- Joins a hollow column to the turntable it stands on.
- Datum: column centre, y to the rear. Column: 400 (x) by 300, walls 10, to be welded inside and out.
- Turntable: 790 square, with M20 threads at x = ±110 and ±330 on y = ±235, and at (±330, 0).
- Gussets, 15 thick, reach 88 mm out from the column: one on each side at y = 0, two at the rear at x = ±170.
- At the rear a switch stands from y = 195 outwards, down to 2 mm above the turntable. Its rod swings 31 mm to each side there.
- A 15 mm supply cable comes up at (65, 180) and needs an M25 gland.
- Load: 18 kN m sideways; once, after a caught fall, a 90 kN blow down the column.
- The column must stand square to its own guide rails.
- Yearly need: 60.

Squareness decides how this plate is made. Welding will pull it, so it is laser-cut from S235 with stock on its underside and welded on. The portal mill then faces it to 22 mm, square to the finished rails, and drills and taps it in place.

At 730 x 540 it puts the outer bolts 330 mm from the centre. The 18 kN m loads each of them with 18 x 0.33 / 0.70 m² = 8.5 kN, far below an M20's preload. Three such bolts bend the plate over 130 mm, about 76 MPa even without the gussets.

The opening is 382 x 282, 1 mm outside the column's inner faces all round. The walls still stand on 9 mm of plate, and the step takes the inner weld.

A notch 72 wide, open to the rear edge, clears the switch and the swing of its rod by at least 4 mm. The cable's hole is tapped, so the gland needs no nut underneath.

The model, in OpenSCAD:

```openscad
// Foot plate.

$fn = 96;

FEED_X = 65;
FEED_Y = 180;
FOOT_W = 730;
FOOT_D = 540;
FOOT_T = 22;
FOOT_BOLTS = [
    for (s = [-1, 1]) for (x = [-330, -110, 110, 330]) [x, s * 235],
    [-330, 0],
    [330, 0]
];
COLUMN_W = 400;
COLUMN_D = 300;
COLUMN_WALL = 10;
BACK_Y = COLUMN_D / 2;
SWITCH_PAD_T = 45;
SWITCH_NOTCH = 72;
CLEAR_20 = 22;

eps = 0.01;

module holes(d, points) {
    for (p = points)
        translate(p)
            circle(d = d);
}

module rounded_rectangle(w, d, r) {
    offset(r = r)
        square([w - 2 * r, d - 2 * r], center = true);
}

linear_extrude(height = FOOT_T)
    difference() {
        rounded_rectangle(FOOT_W, FOOT_D, 5);
        rounded_rectangle(COLUMN_W - 2 * COLUMN_WALL + 2, COLUMN_D - 2 * COLUMN_WALL + 2, 4);  // for the inner weld
        holes(CLEAR_20, FOOT_BOLTS);
        holes(25, [[FEED_X, FEED_Y]]);
        translate([0, BACK_Y + SWITCH_PAD_T - 4 + FOOT_D / 2])
            rounded_rectangle(SWITCH_NOTCH, FOOT_D, 10);
    }
```
